- This link joins a prosthetic hand's little finger to the palm. Datum: its centreline at the base hinge; the hand's back lies 8 mm behind.
- Base hinge: slants 26.5°, further out on the thumb side. Palm's peg: 3.2 mm across, 6.2 long, 1.3 mm coned ends, centred 1.9 mm thumbward. Palm flank 55°; travel 90°.
- Next hinge: square, 21.5 mm out. Mating socket: 3.5 mm across, 4.6 long, centred 0.4 mm away from the thumb. Flank 45°; travel 90°.
- Elastic strips beside the pegs, 1 mm behind the axes: base 5.7 × 2 mm, outer 5.2 × 1.9. Heads: 5 to 7.5 mm from the axis, projecting 1.2 mm forward, 1.6 back; barbs behind their inner ends, 0.6 × 1.5 mm. The outer pair is changed from the side.
- Cord: 1 mm, up to 125 N, bend radius at least 3 mm.
- Ring finger: 11 mm from the centreline, 10 mm out.
- 100 a year; sweat and rinsing.

The slanted hinge is the difficulty: it shortens the link on the thumb side, just where slots from both hinges come together. I keep the strip slots parallel to their own hinges. At the thumb-side edge about 2 mm of nylon remains between them.

The cord must pass between the slots too. A channel starting at the peg's centre would run close to one of them. Its base mouth therefore stands 1.2 mm from that centre, away from the thumb, and the channel slants midway between the keyways. It is 2.5 mm wide, with 3 mm roof rounds at the mouths.

PA12, printed in powder, forms these skewed slots and the curved bore without tooling, which suits 100 a year.

The base flank rises at 35° and the outer one at 45°, so each notch opens 90°. A coned socket at the base and a coned nose outside take the cord's thrust, while the strips only bend.

The part in FreeCAD (millimetres):

```python
"""Little proximal."""

import math
import FreeCAD as App
import Part
from FreeCAD import Vector

BACK_R = 2
PALM_T = 19.5
AXIS_DEPTH = 8  # from the back to the plane of the hinges
PALM_H = PALM_T - AXIS_DEPTH
RIDGE_R = 1
CREST_R = 5
FLANK_ROOT = Vector(1.5, 1.45, 0)  # (along, height) of the point from which each flank of a notch rises
LAND, KNUCKLE_LAND = 1, 0.5  # width of a back groove's bottom
GROOVE_DEPTH, GROOVE_BULGE, GROOVE_LIP = 2, 0.2, 0.4
LIP_H, LIP_GAP = AXIS_DEPTH - GROOVE_DEPTH, 0.04  # two lips form that bottom, so far behind the axis, and meet when the hinge is straight
NOSE_R = 1.6
NOSE_BEVEL = 1.3
NOSE_PLAY = 0.15
BLADE_L = 10
BLADE_ROOT_R = 0.5
BLADE_H = -BLADE_L / 10  # here a blade keeps its length while its hinge turns
KEY_L, KEY_FRONT, KEY_BACK, KEY_R = 2.5, 1.2, 1.6, 0.3  # a head's unequal shoulders let it in only the right way round
SADDLE_R = 4  # the round over which a blade bends
BARB = 0.6
BARB_L = 1.5
CHANNEL_D, MOUTH_BEVEL, MOUTH_RUN_OUT = 2.5, 0.4, 1.5
ROOF_R = 3
BEND_R = ROOF_R + CHANNEL_D / 2
MOUTH = 3.7  # from a hinge up the flank to its mouths
PRINT_PLAY = 0.3


class Hinge:
    """The pairs are (toward the wrist, toward the tip). The two slopes leave the notch open by at least the hinge's travel."""

    def __init__(self, at, groove, notch, slopes, web_t, nose, offset=0, skew=0, aside=0, land=LAND):
        self.at = at  # along the digit
        self.groove = groove  # widths on the back
        self.notch = notch  # widths on the palm side
        self.slopes = slopes  # of the notch's flanks, at their root
        self.web_t = web_t
        self.nose = nose  # its width, between the two webs
        self.offset = offset  # of the nose, along the hinge
        self.skew = skew
        self.aside = aside  # of the link's mouth from the nose, so that a slanting channel passes midway between the keyways
        self.land = land


DIGIT_LENGTH = 63
HEIGHT = 8  # of the ridge
NEAR = Hinge(0, (4.5, 6.5), (9.2, 11.3), (55, 35), 2, 6.2, offset=1.9, skew=-26.5, aside=-1.2, land=KNUCKLE_LAND)
NEXT = Hinge(21.5, (9, 5), (10.5, 11.8), (45, 45), 1.9, 4.6, offset=-0.4)
# rows of (along, left, right)
OUTLINE = ((-9, -12.4, 17), (-2, -10.8, 13), (4, -9.3, 9.7), (9, -8.5, 7.7), (15, -8.1, 7.3), (23, -8.1, 8),
           (33, -7.8, 7.9), (43, -7.1, 7.4), (52, -6.1, 7.1), (58, -5.2, 5.9), (61.5, -3.4, 3.8))
FAR, OVERRUN = 80, 6  # how far a cut runs past the work


def side(along, height):
    """Point of a section across a hinge."""
    return Vector(0, height, along)


def rounded(points, radii):
    """Wire through the points, with a radius for each corner between the first and the last."""
    edges, last = [], points[0]
    for before, corner, after, radius in zip(points, points[1:], points[2:], radii):
        if radius == 0:
            edges.append(Part.LineSegment(last, corner).toShape())
            last = corner
            continue
        a, b = (before - corner).normalize(), (after - corner).normalize()
        half = a.getAngle(b) / 2
        start, end = corner + a * (radius / math.tan(half)), corner + b * (radius / math.tan(half))
        middle = corner + (a + b).normalize() * (radius / math.sin(half) - radius)
        edges.append(Part.LineSegment(last, start).toShape())
        edges.append(Part.Arc(start, middle, end).toShape())
        last = end
    edges.append(Part.LineSegment(last, points[-1]).toShape())
    return Part.Wire(edges)


def flank_circle(hinge, way):
    """(centre, radius) of a bulging flank: it leaves its root at the hinge's slope and reaches the height at the notch's width."""
    chord = Vector(hinge.notch[way > 0], HEIGHT, 0) - FLANK_ROOT
    turn = math.radians(hinge.slopes[way > 0])
    radius = chord.Length / (2 * math.sin(turn - math.atan2(chord.y, chord.x)))
    return FLANK_ROOT + Vector(math.sin(turn), -math.cos(turn), 0) * radius, radius


def notch(hinge, way):
    """Section of all that a flank takes from a link."""
    centre, radius = flank_circle(hinge, way)
    start, end = LIP_GAP / 2, min(hinge.notch[way > 0] + OVERRUN, centre.x)
    arc = [side(way * u, centre.y + math.sqrt(radius**2 - (u - centre.x) ** 2)) for u in (start, (start + end) / 2, end)]
    rest = Part.makePolygon([arc[2], side(way * end, FAR), side(-way * FAR / 2, FAR), side(-way * FAR / 2, -PALM_T),
                             side(way * start, -PALM_T), arc[0]])
    return Part.Face(Part.Wire([Part.Arc(*arc).toShape()] + rest.Edges))


def groove(hinge, way):
    """Section of one half of the groove on the back."""
    width = hinge.groove[way > 0]
    root = side(way * hinge.land / 2, -LIP_H)
    lip = side(way * (width - GROOVE_LIP / 2), GROOVE_LIP - AXIS_DEPTH)
    edge = side(way * (width + GROOVE_LIP / 2), -AXIS_DEPTH - GROOVE_LIP)
    chord = (lip - root).normalize()
    bulge = (root + lip) * 0.5 + side(way * chord.y, -way * chord.z) * GROOVE_BULGE
    rest = Part.makePolygon([lip, edge, side(edge.z, -PALM_T), side(-way * NOSE_R, -PALM_T), side(-way * NOSE_R, -LIP_H), root])
    return Part.Face(Part.Wire([Part.Arc(root, bulge, lip).toShape()] + rest.Edges))


def along_hinge(section, place):
    """The section drawn along a hinge."""
    return section.translated(Vector(-FAR, 0, 0)).extrude(Vector(2 * FAR, 0, 0)).transformed(place.toMatrix())


def web_seat(hinge, way, key_back):
    """Section of a web's slot: a lip behind the blade, the keyway for its head, and a saddle in front."""
    front, back, root = BLADE_H + hinge.web_t / 2, BLADE_H - hinge.web_t / 2, BLADE_L / 2
    points = [(-NOSE_R, back), (root, back), (root, back - key_back), (root + KEY_L, back - key_back), (root + KEY_L, front + KEY_FRONT),
              (root, front + KEY_FRONT), (root, front), (-LIP_GAP, front), (-LIP_GAP, front + root), (-NOSE_R, front + root)]
    points = [side(way * u, h) for u, h in points]
    radii = (BLADE_ROOT_R, KEY_R, KEY_R, KEY_R, KEY_R, BLADE_ROOT_R, SADDLE_R, 0, 0)
    return Part.Face(rounded(points + points[:1], radii))


def web_seats(hinge, place, way):
    """The slots of a hinge's two webs, each with the recess for its barb. In a link they run right out to its sides, where the webs are pushed in."""
    seats = []
    for out in (-1, 1):
        start = Vector(hinge.offset + out * hinge.nose / 2, 0, 0)
        slot = web_seat(hinge, way, KEY_BACK).translated(start).extrude(Vector(out * FAR / 2, 0, 0))
        recess = web_seat(hinge, way, KEY_BACK + BARB).translated(start).extrude(Vector(out * (BARB_L + PRINT_PLAY), 0, 0))
        seats.append(slot.fuse(recess).removeSplitter().transformed(place.toMatrix()))
    return seats


def nose(hinge, place, play=0):
    """A roller on the hinge's axis; its cones locate the next link sideways. With play, it is that link's socket."""
    roller = Part.makeCylinder(NOSE_R + play, hinge.nose, Vector(hinge.offset - hinge.nose / 2, 0, 0), Vector(1, 0, 0))
    roller = roller.makeChamfer(NOSE_BEVEL, [e for e in roller.Edges if isinstance(e.Curve, Part.Circle)])
    return roller.transformed(place.toMatrix())


def digit_outline():
    """The digit's outline."""
    left = [Vector(x, PALM_H, s) for s, x, _ in OUTLINE]
    right = [Vector(x, PALM_H, s) for s, _, x in OUTLINE[::-1]]
    points = left + [Vector(0, PALM_H, DIGIT_LENGTH)] + right
    spline = Part.BSplineCurve()
    spline.interpolate(points)
    return Part.Face(Part.Wire([spline.toShape(), Part.LineSegment(points[-1], points[0]).toShape()]))


def mouth(hinge, place, way):
    """Where a channel opens in a flank: a point on the flank, and the direction into the notch."""
    centre, radius = flank_circle(hinge, way)
    turn = math.acos((MOUTH**2 + centre.Length**2 - radius**2) / (2 * MOUTH * centre.Length))
    turn += math.atan2(centre.y, centre.x)
    u, h = MOUTH * math.cos(turn), MOUTH * math.sin(turn)
    point = Vector(hinge.offset + hinge.aside * (way > 0), h, way * u)
    normal = Vector(0, h - centre.y, way * (u - centre.x)).normalize()
    return place.multVec(point), place.Rotation.multVec(normal)


def link_channel(ends):
    """A straight run that turns up into each mouth, and a bent tendon lies on the round of its roof."""
    mouths = [mouth(*end) for end in ends]
    first, last = [p + n * MOUTH_RUN_OUT for p, n in mouths]
    run = [p - n * (BEND_R * math.tan(math.asin(n.y) / 2) + MOUTH_BEVEL / 2) for p, n in mouths]
    path = rounded([first] + run + [last], (BEND_R, BEND_R))
    profile = Part.Wire([Part.Circle(first, run[0] - first, CHANNEL_D / 2).toShape()])
    bore = path.makePipeShell([profile], True, False)
    bevels = [Part.makeCone(CHANNEL_D / 2 - MOUTH_BEVEL, CHANNEL_D / 2 + 2 * MOUTH_BEVEL, 3 * MOUTH_BEVEL, p - n * (2 * MOUTH_BEVEL), n)
              for p, n in mouths]
    return bore.multiFuse(bevels)


# (hinge, place, way) of the link's hinges, in its frame
length = NEXT.at - NEAR.at
ends = [(NEAR, App.Placement(Vector(0, 0, 0), App.Rotation(Vector(0, 1, 0), NEAR.skew)), 1),
        (NEXT, App.Placement(Vector(0, 0, length), App.Rotation()), -1)]

link = digit_outline().extrude(Vector(0, -PALM_H - AXIS_DEPTH, 0))
link = link.common(Part.makeBox(FAR, FAR, FAR, Vector(-FAR / 2, -FAR / 2, length + 1 - FAR)))

# the back's two long edges
back_rim = [e for e in link.Edges if abs(e.CenterOfMass.y + AXIS_DEPTH) < 0.01 and abs(e.CenterOfMass.x) > 6]
link = link.makeFillet(BACK_R, back_rim)

for hinge, place, way in ends:
    link = link.cut(along_hinge(notch(hinge, way), place))

# the ridge where the two flanks meet
crests = [e for e in link.Edges if e.CenterOfMass.y > 5 and abs(e.CenterOfMass.x) < 3]
link = link.makeFillet(CREST_R, crests)

# both sides of the flanks and of the rounded ridge
palm_rim = [e for e in link.Edges if e.CenterOfMass.y > 0 and abs(e.CenterOfMass.x) > 6]
link = link.makeFillet(RIDGE_R, palm_rim)

link = link.cut(link_channel(ends))
for hinge, place, way in ends:
    link = link.cut(along_hinge(groove(hinge, way), place))
    for seat in web_seats(hinge, place, way):
        link = link.cut(seat)
link = link.cut(nose(*ends[0][:2], NOSE_PLAY))
link = link.fuse(nose(*ends[1][:2]))

result = link.removeSplitter()
Part.show(result)
```
